Design the motor gear for a small geared rotor drive, 240,000 a year. Heights are from the top face of the motor's can.

- Motor shaft: 1 mm across (+0 / −0.006), standing up 4.8 mm. A boss 3 mm across and 0.6 mm high surrounds its foot. The shaft's rear end can be backed with a pin during assembly.
- Mating gear: acetal, 76 teeth, module 0.3, pressure angle 20 degrees, profile shift −0.3, centres 13.2 mm apart. Its face lies from 1.4 to 3.4 mm and can rise by 0.6 mm.
- Reduction 6.33:1.
- Torque 1.3 mN m at 36,000 rpm, 3 mN m stalled.
- It passes through a hole 5.2 mm across.
- The gears run open, outdoors, without grease.
- It must not slip on the shaft, and fitting it must not damage so thin a shaft.

76 / 6.33 gives 12 teeth, and 0.3 x 88 / 2 = 13.2 mm matches the centres. Twelve teeth at 20 degrees are undercut below a profile shift of 0.298, so I use +0.3. It also balances the gear's −0.3. The tip diameter becomes 4.4 mm, which passes the 5.2 mm hole.

The material is free-cutting brass C360: turned and drilled from bar, reamed, then hobbed.

The part is 3.7 mm long. Pressed flush with the shaft's end, it covers 1.1 to 4.8 mm, so the gear stays in mesh when it rises, and the motor's boss stays clear.

Only the top 1.1 mm of the bore grips, at 0.98 mm; the rest is opened to 1.05 mm and guides the shaft. A grip over the full length would take over three times the pressing force. With the bore reamed to +0.01 mm, 0.004 mm of interference remains at the loosest limits. That gives about 200 MPa and, at a friction of 0.12, some 40 mN m against 3 stalled. A 45-degree lead helps the shaft in.

The model, in CadQuery:

```python
"""Pinion. z = 0 is its lower end, 1.1 mm above the top face of the motor's can; the shaft enters there."""

import math
import cadquery as cq

MODULE = 0.3
PINION_TEETH = 12
PRESSURE = 20
SHIFT = 0.3
PINION_BACKLASH = 0.04
PINION_L, PINION_LEAD = 3.7, 0.15
PINION_BORE, PINION_LAND, PINION_PILOT = 0.98, 1.1, 1.05  # a short land grips the motor's shaft, and the bore below only guides it


def polar(r, degrees):
    return r * math.cos(math.radians(degrees)), r * math.sin(math.radians(degrees))


def tooth_outline(teeth, shift, backlash):
    """Involute spur teeth, the first on +x."""
    pitch, alpha = MODULE * teeth / 2, math.radians(PRESSURE)
    base, tip, root = pitch * math.cos(alpha), pitch + MODULE * (1 + shift), pitch - MODULE * (1.25 - shift)
    thickness = MODULE * (math.pi / 2 + 2 * shift * math.tan(alpha)) - backlash

    def half(r):
        a = math.acos(min(1, base / r))
        return math.degrees(thickness / (2 * pitch) + math.tan(alpha) - alpha - math.tan(a) + a)

    middle = (base + tip) / 2
    outline = cq.Workplane("XY").moveTo(*polar(root, -half(base)))
    for k in range(teeth):
        at = 360 * k / teeth
        if k:
            outline = outline.lineTo(*polar(root, at - half(base)))
        outline = (
            outline.lineTo(*polar(base, at - half(base)))
            .threePointArc(polar(middle, at - half(middle)), polar(tip, at - half(tip)))
            .lineTo(*polar(tip, at + half(tip)))
            .threePointArc(polar(middle, at + half(middle)), polar(base, at + half(base)))
            .lineTo(*polar(root, at + half(base)))
        )
    return outline.close()


bore = (
    cq.Workplane("XZ")
    .polyline([
        (0, 0),
        (PINION_PILOT / 2 + PINION_LEAD, 0),
        (PINION_PILOT / 2, PINION_LEAD),
        (PINION_PILOT / 2, PINION_L - PINION_LAND),
        (PINION_BORE / 2, PINION_L - PINION_LAND),
        (PINION_BORE / 2, PINION_L),
        (0, PINION_L),
    ])
    .close()
    .revolve(360, (0, 0, 0), (0, 1, 0))
)

result = tooth_outline(PINION_TEETH, SHIFT, PINION_BACKLASH).extrude(PINION_L).cut(bore)
```
